Chassis of a slide-in server supply. Millimetres from its lower left front corner: x right, y rearward, z up.
- Bay: 87×41, 198 deep; floor key 2.5 wide, x20, from the rear to y178.5.
- 40×40×28 fan inside the front, centre x62.5 z20, holes 32 apart, blowing forward.
- Inlet cut-out 20×27.5, centre x19.2 z20.
- Handle, 80 N pull: 2.9 screws at x36, z8.75/33; light z27.
- Latch leaf 16×0.8: 2.5 rivets, left wall, y60/67.5 z18.5; crosses the front at x2.6, moving 3.8 right; ears cross the wall at y6–14.5, z8.9/28.1.
- Board underside z5: M3 bushes, 4.2 spigots, at (8,37), (78,37), (8,187), (78,187), (40.5,131.5); M4 earth post, 5.4 spigot, (35.5,24).
- Cover: M3 screws, sides y40.5/186 z33, top (33,5.5); tab through right wall y129.5–139.5, down to z28.5; ears in rear edges, z15.2–18.8.
- 300,000 yearly.

Everything locates from this piece, so floor, side walls and front panel are one pressing: galvanised steel 0.8 mm from a progressive die, which pays at 300,000 a year.

A floor under the 40 mm fan would leave only 0.2 mm in the 41 mm bay, so it is cut away there. The panel doubles as the guard, with four 1.8 mm spokes.

A 10.5 mm ledge along the panel's top carries the cover's top screw in a tapped collar, which gives 1.8 mm of thread in 0.8 mm sheet. A return 30 mm high lies inside the right wall.

Screws and rivets in the side walls are countersunk so that the unit slides. The latch window is 4.6 mm wide, which gives the 0.8 mm leaf its 3.8 mm and then stops it. The keyway is 4 × 18 mm.

The strip between inlet and fan openings is only 14 mm wide, so the handle pull needs a test.

CAD program (FreeCAD, mm):

```python
"""Base."""

import math
import FreeCAD as App
import Part
from FreeCAD import Vector

width, length, height = 86, 196, 40
sheet, bend_r = 0.8, 0.8
corner = sheet + bend_r
relief = 1
wall_top = height - corner
lip_w, lip_end = 3.2, 35                      # the right wall's lips beside the fan
ledge_x, ledge_d = (10.5, 41.2), 10.5         # flange of the front panel under the cover
return_h, return_d = 30, 10                   # flange of the front panel inside the right wall
key_y, key_w, key_z = 134.5, 10, 28.5         # the cover's tab in the right wall
key_relief_z, key_relief = 34, (1.2, 3)
side_screw_y, side_screw_z = (40.5, 186), 33
top_screw = (33, 5.5)
sunk_d, sunk_hole, collar_h = 4.8, 3.6, 1
corner_hole, corner_hole_d = (6, 30), 3
side_holes, side_hole_d = [(81, 21), (86, 21.5), (79.5, 13.5)], 2.5
floor_notch_y, floor_notch = (37, 189), (6.5, 2.5)
dimple_y, dimple, dimple_r, dimple_h = 5.5, (7, 4.5), 1, 0.4
ear_z, ear_h = 17, 3.6                        # the grille's ears in notches of the walls
keyway_x, keyway = 20, (4, 18)                # for a key on the bay's floor, which stops an upturned unit 18 short
fan_x, fan_size, fan_depth, fan_pitch = 62.5, 40, 28, 32
fan_play = 0.3
guard, guard_diagonal, guard_hub, spoke = (38.4, 37), 38.4, 23.4, 1.8
boss_d, boss_h = 19.5, 1.2
inlet_x = 19.2
inlet_cut = (20, 27.5)
handle_x = 36
handle_screw_z = (8.75, 33)
led_z = 27
latch_z = 18.5
leaf_h = 16
leaf_t = 0.8
leaf_x = 2.6
catch_y, catch_out, catch_angle, catch_land, catch_r = 6, 2.2, 22, 1.5, 1.2
rivet_y = (60, 67.5)
rivet_seat = (3.8, 2.6)
latch_room = 3.8                                         # the leaf's travel in the front panel
catch_foot = sheet - 0.2                                 # the ramp begins inside the wall
catch_l = catch_land + (catch_foot + catch_out) / math.tan(math.radians(catch_angle))
catch_z = [latch_z + s * (leaf_h / 2 + catch_r + leaf_t / 2) for s in (-1, 1)]
posts = [(x, y) for y in (37, 187) for x in (8, 78)] + [(40.5, 131.5)]
stud_at = (35.5, 24)
bushes, flare = {3: (5.5, 4.2), 4: (7, 5.4)}, 1  # rivet bushes by their thread: body and spigot

X, Y, Z = Vector(1, 0, 0), Vector(0, 1, 0), Vector(0, 0, 1)
fan_at = Vector(fan_x, 0, height / 2)


def block(x, y, z):
    return Part.makeBox(x[1] - x[0], y[1] - y[0], z[1] - z[0], Vector(x[0], y[0], z[0]))


def rounded(x, y, z, axis, r):
    """Block with its four edges along the axis filleted."""
    box = block(x, y, z)
    edges = [e for e in box.Edges if abs(e.tangentAt(e.FirstParameter).dot(axis)) > 0.9]
    return box.makeFillet(r, edges)


def about(centre, size):
    return centre - size / 2, centre + size / 2


def folded(plane, bend, legs, span):
    """Sheet with one bend, given by its sharp outer corner and two signed legs; span runs along the third axis."""
    (x, y), (a, b) = bend, legs
    i, j = math.copysign(1, a), math.copysign(1, b)
    normal = {"XY": Z, "XZ": Y, "YZ": X}[plane]

    def at(u, v):
        if plane == "XY":
            return Vector(u, v, span[0])
        if plane == "XZ":
            return Vector(u, span[0], v)
        return Vector(span[0], u, v)

    def middle(r):
        d = corner - r * math.sqrt(0.5)
        return at(x + i * d, y + j * d)

    outer = at(x + i * corner, y), at(x, y + j * corner)
    inner = at(x + i * sheet, y + j * corner), at(x + i * corner, y + j * sheet)
    ends = at(x + a, y), at(x, y + b), at(x + i * sheet, y + b), at(x + a, y + j * sheet)
    profile = [
        Part.LineSegment(ends[0], outer[0]),
        Part.Arc(outer[0], middle(corner), outer[1]),
        Part.LineSegment(outer[1], ends[1]),
        Part.LineSegment(ends[1], ends[2]),
        Part.LineSegment(ends[2], inner[0]),
        Part.Arc(inner[0], middle(bend_r), inner[1]),
        Part.LineSegment(inner[1], ends[3]),
        Part.LineSegment(ends[3], ends[0]),
    ]
    face = Part.Face(Part.Wire([c.toShape() for c in profile]))
    return face.extrude(normal * (span[1] - span[0]))


def emboss(body, form, inward):
    """Its walls fall at 45 degrees from the flat top."""
    return body.fuse(form).cut(form.translated(inward * sheet))


def dimple_form(x):
    size_y, size_z = dimple[1] + 2 * dimple_h, dimple[0] + 2 * dimple_h
    y, z = about(dimple_y, size_y), about(height / 2, size_z)
    form = rounded((x - dimple_h, x + dimple_h), y, z, X, dimple_r + dimple_h)
    rim = [e for e in form.Edges if e.CenterOfMass.x > x + dimple_h - 0.001]
    form = form.makeChamfer(dimple_h, rim)
    return form.cut(block((x - 1, x), about(dimple_y, size_y + 2), about(height / 2, size_z + 2)))


def hole(at, way, d, depth):
    return Part.makeCylinder(d / 2, depth, at, way)


def sunk(at, way, d, seat):
    """Hole through one sheet with a 90 degree countersink."""
    return hole(at, way, d, sheet).fuse(Part.makeCone(seat / 2, d / 2, (seat - d) / 2, at, way))


fan_left, lip_x = fan_x - fan_size / 2 - fan_play, width - lip_w
notch, panel_end, return_x = corner + sheet, width - sheet - corner - 0.1, width - sheet - 0.1

# Floor and side walls; the right wall has a lip at top and bottom, beside the fan
base = folded("XZ", (0, 0), (width / 2, wall_top), (0, length))
base = base.fuse(folded("XZ", (width, 0), (-width / 2, height / 2), (0, length)))
base = base.fuse(folded("XZ", (width, height), (-lip_w, -height / 2), (0, length)))
base = base.removeSplitter()
for cutter in (
    block((lip_x, width), (lip_end, length), (wall_top, height)),
    block((lip_x, width), (0, sheet + relief), (wall_top, height)),
    block((lip_x, width), (lip_end, lip_end + 1.5), (wall_top - relief, height)),
    block((0, width), (0, notch), (0, corner)),
    block((0, sheet), (0, sheet + 0.3), (0, height)),
    block((fan_left, lip_x), (0, sheet + fan_depth + fan_play), (0, sheet)),
):
    base = base.cut(cutter)

# Front panel, folded up from the floor, with its ledge and its return
base = base.fuse(folded("YZ", (0, 0), (notch, notch), (notch, ledge_x[1])))
base = base.fuse(block((0, fan_left), (0, sheet), (notch, height - sheet)))
base = base.fuse(block((fan_left, panel_end), (0, sheet), (0, height)))
base = base.cut(block((ledge_x[0] - relief, fan_left), (0, sheet), (height - sheet - notch, height)))
base = base.fuse(folded("YZ", (0, height - sheet), (ledge_d, -notch), ledge_x))
base = base.fuse(
    folded("XY", (return_x, 0), (panel_end - 1 - return_x, return_d), about(height / 2, return_h))
)
base = base.removeSplitter()

# Fan guard
diamond = block(about(fan_x, guard_diagonal), (0, sheet), about(height / 2, guard_diagonal))
bar = block(about(fan_x, 2 * fan_size), (0, sheet), about(height / 2, spoke))
guard_openings = block(about(fan_x, guard[0]), (0, sheet), about(height / 2, guard[1]))
guard_openings = guard_openings.common(diamond.rotated(fan_at, Y, 45))
guard_openings = guard_openings.cut(hole(fan_at, Y, guard_hub, sheet))
for angle in (45, -45):
    guard_openings = guard_openings.cut(bar.rotated(fan_at, Y, angle))
base = base.cut(guard_openings)
base = emboss(base, Part.makeCone(boss_d / 2 + boss_h, boss_d / 2, boss_h, fan_at, -Y), Y)

# Inlet, latch, handle and light
base = base.cut(rounded(about(inlet_x, inlet_cut[0]), (0, sheet), about(height / 2, inlet_cut[1]), Y, 1))
base = base.cut(
    rounded(
        about(leaf_x + latch_room / 2, leaf_t + latch_room), (0, sheet), about(latch_z, leaf_h + 1.4), Y, 0.5
    )
)
for z in handle_screw_z:
    base = base.cut(hole(Vector(handle_x, 0, z), Y, 3.2, sheet))
base = base.cut(hole(Vector(handle_x, 0, led_z), Y, 4.2, sheet))
for x in about(fan_x, fan_pitch):
    for z in about(height / 2, fan_pitch):
        base = base.cut(hole(Vector(x, 0, z), Y, 4.4, sheet))

# Walls
for z in catch_z:  # slots for the catch
    base = base.cut(
        rounded((0, sheet), about(catch_y + catch_l / 2, catch_l + 2), about(z, leaf_t + 1.4), X, 0.5)
    )
wall_cut = (width - 3 * sheet, width)
base = base.cut(
    rounded(wall_cut, about(key_y, key_w + 2 * relief), about(height, 2 * (height - key_z + 0.5)), X, 2.5)
)
base = base.cut(
    rounded(
        wall_cut, about(key_y, key_w + 2 * relief + 2 * key_relief[0]), about(key_relief_z, key_relief[1]), X, 1
    )
)
for y, z in side_holes:
    base = base.cut(hole(Vector(width, y, z), -X, side_hole_d, 3 * sheet))
base = base.cut(hole(Vector(width, *corner_hole), -X, corner_hole_d, 3 * sheet))
base = base.cut(rounded(about(keyway_x, keyway[0]), about(length, 2 * keyway[1]), (0, sheet), Z, 1))
base = base.cut(block((0, width), (length - sheet, length), about(ear_z, ear_h + 0.8)))
for y in floor_notch_y:
    base = base.cut(block((width - floor_notch[1], width), about(y, floor_notch[0]), (0, floor_notch[1])))
for y in side_screw_y:
    base = base.cut(sunk(Vector(width, y, side_screw_z), -X, sunk_hole, sunk_d))
    base = base.cut(sunk(Vector(0, y, side_screw_z), X, sunk_hole, sunk_d))
for y in rivet_y:
    base = base.cut(sunk(Vector(0, y, latch_z), X, rivet_seat[1], rivet_seat[0]))
for depth in (0, sheet + 0.1):  # the return's nests in the wall's
    base = emboss(base, dimple_form(width - depth), -X)

# Collar, tapped M3, in the second sheet under the roof screw
collar_at = Vector(*top_screw, height - sheet)
base = base.fuse(Part.makeCylinder((3 + sheet) / 2, sheet + collar_h, collar_at, -Z))
base = base.cut(hole(collar_at, -Z, 3, sheet + collar_h))

# for the standoffs and the earth post
for thread, places in ((3, posts), (4, [stud_at])):
    spigot = bushes[thread][1]
    for x, y in places:
        base = base.cut(sunk(Vector(x, y, 0), Z, spigot, spigot + flare))

result = base.removeSplitter()
Part.show(result)
```
